This axle joins the left and right wheels of a small pool robot to its plastic base. It doesn't turn; the wheels turn on it. Two per robot, so 40,000 a year.

Measured from the robot's centre plane, the same on both sides:
- Clamps with half-round seats for a 10 mm axle hold it at 105 mm.
- It passes the base's side wall at 139 mm, through a 10.3 mm hole.
- The wheel's two bushes, bored 10.4 mm, reach from 141 to 176 mm.
- An M6 × 10 screw with a 13.6 mm flange keeps each wheel on. The wheel needs a few tenths of a millimetre of end play under it.

The worst load is 160 N on one tyre, at 170.5 mm, when the robot is set down full of water. It lives in chlorinated water without grease.

Chlorinated water and plain bushes ask for a smooth bar that doesn't rust, so the axle is 316 stainless, 10 mm across. The wall's hole has play, so I count on the clamp alone: 160 N × 65.5 mm = 10,480 N mm, on a modulus of 98 mm³, gives 107 MPa, which this steel bears.

The bar is 352.8 mm long. Each end stands 0.4 mm past the outer bush, so the screw tightens against steel while the wheel stays free.

Each end is tapped M6 for 12 mm in a hole drilled 15 mm deep, which takes the 10 mm screw without bottoming. A 0.8 mm chamfer leads the axle through the wall and the bushes. Bright bar needs no turning along its length: it is sawn, then faced, chamfered, drilled and tapped in a collet, and passivated.

CAD program (FreeCAD, mm):

```python
"""Axle."""

import math

import FreeCAD as App
import Part
from FreeCAD import Vector

WHEEL_X = 153.5
CAP_FLOOR = 21
BUSH_FLANGE = 1.5
AXLE_D, AXLE_END, AXLE_CHAMFER = 10, WHEEL_X + CAP_FLOOR + BUSH_FLANGE + 0.4, 0.8
BOLT_D = 6
BOLT_PITCH = 1
AXLE_TAP = 12
AXLE_DRILL = 15


def tan(degrees):
    return math.tan(math.radians(degrees))


def turned(points):
    """A body of revolution from (radius, height) corners."""
    corners = [Vector(x, 0, z) for x, z in points]
    outline = Part.makePolygon([*corners, corners[0]])
    return Part.Face(outline).revolve(Vector(0, 0, 0), Vector(0, 0, 1), 360)


def make_axle():
    r, core = AXLE_D / 2, (BOLT_D - BOLT_PITCH) / 2
    hole = [(BOLT_D / 2 + 0.2, 0), (BOLT_D / 2, 0.2), (BOLT_D / 2, AXLE_TAP), (core, AXLE_TAP), (core, AXLE_DRILL), (0, AXLE_DRILL + core / tan(70))]
    half = [(r, AXLE_END - AXLE_CHAMFER), (r - AXLE_CHAMFER, AXLE_END), *[(x, AXLE_END - deep) for x, deep in hole]]
    return turned([(x, -z) for x, z in half[::-1]] + half)


result = make_axle()
Part.show(result)
```
